- Stops a lathe guard's hood when it is swung fully open.
- Datum: the upper rear edge of the rail that carries the arm. M5 slot nuts lie in the rail's rear face, 20 mm below the datum; that face is 40 mm high.
- The hinge axis is 76.5 mm in front of the datum and 6.5 mm above it.
- Open, the hood's flat back leans 16 degrees behind upright, in a plane 3.5 mm in front of the axis. Its metal may begin as far as 134 mm from the axis.
- Two rubber bumpers, heads 16 mm across and 5.5 mm high with stems for 6.5 mm holes, must meet it squarely.
- Load: a 50 N push on the open hood, 707 mm from the axis.
- Room between the hinges: 70 mm. Oily workshop; 400 a year.

The hood's back lies well forward of the rail's rear face, so a straight upright would meet it only some 280 mm up. One laser-cut strip with two bends reaches it: 28 mm up, 109 mm leaning forward at 21 degrees, then a 37 degree bend that lays the 22 mm tip parallel to the hood. The bumpers sit 141 mm from the axis, so even the furthest hood setting gives them 7 mm of metal beyond their centres.

There the push becomes 250 N, which with a 130 mm lever gives 32 N m at the rail's top edge. On 38.1 x 5 mm that is about 205 MPa, safe in S355; 4 mm sheet would reach 320 MPa. The foot widens to 54 mm, more than its two 5.5 mm holes take away.

The bumper holes lie close to the upper bend, so they are drilled after bending. Powder coat keeps rust off.

CAD program (OpenSCAD, mm):

```openscad
// Stop arm.

$fn = 96;

SHEET = 3;
CORNER_R = 3;
CLEAR_5 = 5.5;  // clearance hole, ISO 273
RAIL_W = 80;
RAIL_H = 40;
GRID = 40;
SLOT_Y = GRID / 2;
NUT_L = 22;  // slot nut I8
HINGE_PITCH = 33;
AXIS_Y = SLOT_Y - HINGE_PITCH / 2;
AXIS_Z = 6.5;
OPEN = 106;  // the hood's weight has passed over the axis
BUMPER_H = 5.5;
BUMPER_HOLE = 6.5;
STOP_PITCH = NUT_L + 1;  // between the arm's two screws
ARM_W = 38.1;
ARM_RISE = 28;
ARM_LEAN = 21;
ARM_TIP = 22;
ARM_BUMPER = 12.5;
BUMPER_PITCH = 19;
ARM_T = 5;
ARM_R = 10;
ARM_FOOT_W = 54;  // the foot is wider by more than its holes take
ARM_FOOT_H = 34;
ARM_KNEE = ARM_LEAN + OPEN - 90;  // the tip lies parallel to the open hood
ARM_L = ((RAIL_W - AXIS_Y) * sin(OPEN) + (ARM_RISE - AXIS_Z) * cos(OPEN)
         + AXIS_Z - SHEET - BUMPER_H) / sin(ARM_KNEE);
eps = 0.1;

module arm_tip_frame() {
    translate([0, 0, ARM_RISE])
        rotate([90 + ARM_LEAN, 0, 0])
            translate([0, ARM_L, 0])
                rotate([-ARM_KNEE, 0, 0])
                    children();
}

// A point of the tip's frame, as seen along the rail.
function side_view(y = 0, z = 0) =
    let (lean = 90 + ARM_LEAN, tip = lean - ARM_KNEE)
    [ARM_L * cos(lean) + y * cos(tip) - z * sin(tip),
     ARM_RISE + ARM_L * sin(lean) + y * sin(tip) + z * cos(tip)];

function arc(centre, r, from, to, steps = 24) =
    [for (i = [0 : steps])
        let (a = from + (to - from) * i / steps)
        centre + r * [cos(a), sin(a)]];

// The section of the bent strip, in y and z.
module bent_section() {
    knee = side_view((ARM_R + ARM_T) * tan(ARM_KNEE / 2), -(ARM_R + ARM_T));
    rise = [-ARM_R, ARM_RISE - ARM_R * tan(ARM_LEAN / 2)];
    knee_end = 180 + ARM_LEAN;
    knee_start = knee_end - ARM_KNEE;
    polygon(concat(
        [side_view(ARM_TIP)],
        arc(knee, ARM_R + ARM_T, knee_start, knee_end),
        arc(rise, ARM_R, ARM_LEAN, 0),
        [[0, -RAIL_H], [ARM_T, -RAIL_H]],
        arc(rise, ARM_R + ARM_T, 0, ARM_LEAN),
        arc(knee, ARM_R, knee_end, knee_start),
        [side_view(ARM_TIP, -ARM_T)]
    ));
}

// The foot's outline, with the fillets that lead into the strip.
module foot_outline() {
    hull()
        for (x = [-1, 1] * (ARM_FOOT_W / 2 - CORNER_R), y = [CORNER_R, ARM_FOOT_H - CORNER_R])
            translate([x, y])
                circle(CORNER_R);
    for (side = [0, 1])
        mirror([side, 0])
            translate([ARM_W / 2, ARM_FOOT_H])
                difference() {
                    translate([-eps, -eps])
                        square(CORNER_R + eps);
                    translate([CORNER_R, CORNER_R])
                        circle(CORNER_R);
                }
}

// What rounds the two corners of the tip.
module tip_corners() {
    for (side = [0, 1])
        mirror([side, 0, 0])
            translate([ARM_W / 2 - CORNER_R, ARM_TIP - CORNER_R, -ARM_T - eps])
                linear_extrude(ARM_T + 2 * eps)
                    difference() {
                        square(CORNER_R + eps);
                        circle(CORNER_R);
                    }
}

module arm() {
    difference() {
        union() {
            rotate([90, 0, 90])
                linear_extrude(ARM_W, center = true)
                    bent_section();
            translate([0, ARM_T, -RAIL_H])
                rotate([90, 0, 0])
                    linear_extrude(ARM_T)
                        foot_outline();
        }
        arm_tip_frame() {
            tip_corners();
            for (half = [-0.5, 0.5])
                translate([half * BUMPER_PITCH, ARM_BUMPER, 0])
                    cylinder(d = BUMPER_HOLE, h = 2 * (ARM_T + eps), center = true);
        }
        for (half = [-0.5, 0.5])
            translate([half * STOP_PITCH, 0, -RAIL_H / 2])
                rotate([-90, 0, 0])
                    cylinder(d = CLEAR_5, h = 2 * (ARM_T + eps), center = true);
    }
}

arm();
```
